- Joins one landing leg to the flat underside of a spraying drone's body.
- Datum: where the leg's axis meets the underside; x outward, y fore and aft.
- The body offers four M4 threads at x −15 and +13, y ±17 mm.
- The leg is a tube, 20 mm outside and 17 inside, running down and outward at 20° from vertical. It ends 9 mm down its axis from the datum and has a 3.4 mm cross hole at 26 mm, in the plane of its lean.
- A hard landing pushes up with 280 N at the foot, 179 mm outboard.
- The leg must not rattle, and must be replaceable.
- Mud, pesticide, hosing.
- 12,000 a year.

The landing puts 280 × 0.179 = 50 N m on a small footprint. Glass-filled nylon takes it at low weight, and 12,000 a year pay for a mould with slides.

The flange is 4 mm thick. Levering about its outer edge, the two inner screws carry 280 × 161/33 = 1,370 N, or about 680 N each.

A barrel with a 2.8 mm wall holds the tube over 35 mm, and the tube's end stands on a shoulder. Thin gussets tie the barrel to the flange fore and aft, and 1.2 mm coves ease the corners.

An M3 cross screw keeps the leg in. It doesn't remove play, so the lower 13 mm of the barrel is slit on the inboard side and drawn together by a second M3 screw through an ear. The flange's holes are drilled in a jig.

CAD program (CadQuery, mm):

```python
"""Leg mount."""

import math
import cadquery as cq

DRAFT = 0.6
LEAN = math.tan(math.radians(DRAFT))
COVE = 1.2
SPLAY = 20
LEG_D = 20
CLAMP_R = 12.6
CLAMP_BORE = LEG_D / 2 + 0.1
SLIT = 1.6
MOUNT_LENGTH, MOUNT_FLOOR, MOUNT_SCREW, MOUNT_EAR, MOUNT_FLANGE = 44, 9, 26, (-15.5, 39, 5.5), 4
MOUNT_HOLES = [(x, y) for x in (-15, 13) for y in (-17, 17)]
CLEAR = {3: 3.4, 4: 4.5}

# in a leg mount: z down the leg, x outward
DOWN_LEG = cq.Location((0, 0, 0), (0, 1, 0), -SPLAY) * cq.Location((0, 0, 0), (1, 0, 0), 180)


def crossed(plan, side):
    """The solid with the given outlines in plan (x, y) and from the side (y, z)."""
    return (
        cq.Workplane("XY").polyline(plan).close().extrude(60, both=True)
        .intersect(cq.Workplane("YZ").polyline(side).close().extrude(60, both=True))
    )


def mount_bore():
    bore = (
        cq.Workplane("XZ")
        .polyline([
            (0, -6),
            (8.4, -6),
            (8.7, MOUNT_FLOOR),
            (CLAMP_BORE, MOUNT_FLOOR),
            (CLAMP_BORE, MOUNT_LENGTH - 0.6),
            (CLAMP_BORE + 0.6, MOUNT_LENGTH),
            (0, MOUNT_LENGTH),
        ])
        .close()
        .revolve(360, (0, 0), (0, 1))
    )
    wide = SLIT / 2 + 0.1
    slit_end = MOUNT_SCREW + 5
    narrow = wide - (MOUNT_LENGTH - slit_end) * LEAN
    slit = (
        cq.Workplane("YZ")
        .polyline([(-narrow, slit_end), (narrow, slit_end), (wide, MOUNT_LENGTH), (-wide, MOUNT_LENGTH)])
        .close()
        .extrude(-22)
    )
    return bore.union(slit).val().moved(DOWN_LEG)


def mount_seat(sx, reach=20):
    """The cross screw's hole through one wall, with the flat for its head or nut."""
    hole = cq.Workplane("YZ", origin=(0, 0, MOUNT_SCREW)).circle(CLEAR[3] / 2).extrude(sx * reach)
    flat = cq.Workplane("YZ", origin=(sx * CLAMP_R, 0, MOUNT_SCREW)).circle(3.5).extrude(sx * (reach - CLAMP_R))
    return hole.union(flat).val().moved(DOWN_LEG)


def is_inside_corner(edge):
    """Whether an edge is where the barrel, its gussets and the flange meet."""
    c = edge.Center()
    around_barrel = edge.geomType() == "ELLIPSE"
    up_barrel = 12 < abs(c.y) < 13
    along_flange = 12 < abs(c.y) < 21 and abs(c.x) < 6 and c.z > -MOUNT_FLANGE - 0.3
    return around_barrel or up_barrel or along_flange


def mount_moulding():
    """The leg mount before its flange is drilled."""
    ear_x, ear_s, ear_y = MOUNT_EAR
    (x0, y0), (x1, y1) = MOUNT_HOLES[0], MOUNT_HOLES[-1]

    end = y1 + 3
    gussets = crossed(
        [(-1.3, -end), (1.3, -end), (1.7, 0), (1.3, end), (-1.3, end), (-1.7, 0)],
        [(-end, -3), (end, -3), (end, 6.5), (0, 38), (-end, 6.5)],
    )
    barrel = (
        cq.Workplane("XY", origin=(0, 0, -6))
        .circle(CLAMP_R + 0.3)
        .extrude(MOUNT_LENGTH + 6)
        .union(gussets)
    )

    web = ear_y - 0.6
    ear = (
        cq.Workplane("XY", origin=(0, 0, ear_s))
        .polyline([(ear_x, -ear_y), (ear_x + 4.1, -ear_y), (ear_x + 4.3, 0), (ear_x + 4.1, ear_y), (ear_x, ear_y)])
        .close()
        .revolve(360, (ear_x, 0), (ear_x, 1))
        .union(
            cq.Workplane("YZ", origin=(ear_x, 0, ear_s))
            .polyline([(-web, -3.7), (0, -3.9), (web, -3.7), (web, 3.7), (0, 3.9), (-web, 3.7)])
            .close()
            .extrude(-8 - ear_x)
        )
        .cut(cq.Workplane("XZ", origin=(ear_x, 0, ear_s)).circle(CLEAR[3] / 2).extrude(9, both=True))
    )

    left, right, half = x0 - 5, x1 + 5, y1 + 5
    under = -MOUNT_FLANGE - y1 * LEAN
    lean = half * LEAN
    flange = crossed(
        [(left + lean, -half), (right - lean, -half), (right, 0), (right - lean, half), (left + lean, half), (left, 0)],
        [(-half, under + lean), (0, under), (half, under + lean), (half, 2), (-half, 2)],
    )

    return (
        flange
        .union(barrel.val().moved(DOWN_LEG))
        .cut(cq.Workplane("XY").box(80, 80, 30, centered=(True, True, False)))
        .edges()
        .filter(is_inside_corner)
        .fillet(COVE)
        .union(ear.val().moved(DOWN_LEG))
        .cut(mount_bore())
        .cut(mount_seat(1))
        .cut(mount_seat(-1))
    )


mount = mount_moulding().cut(
    cq.Workplane("XY").pushPoints(MOUNT_HOLES).circle(CLEAR[4] / 2).extrude(-5)
)

result = mount
```
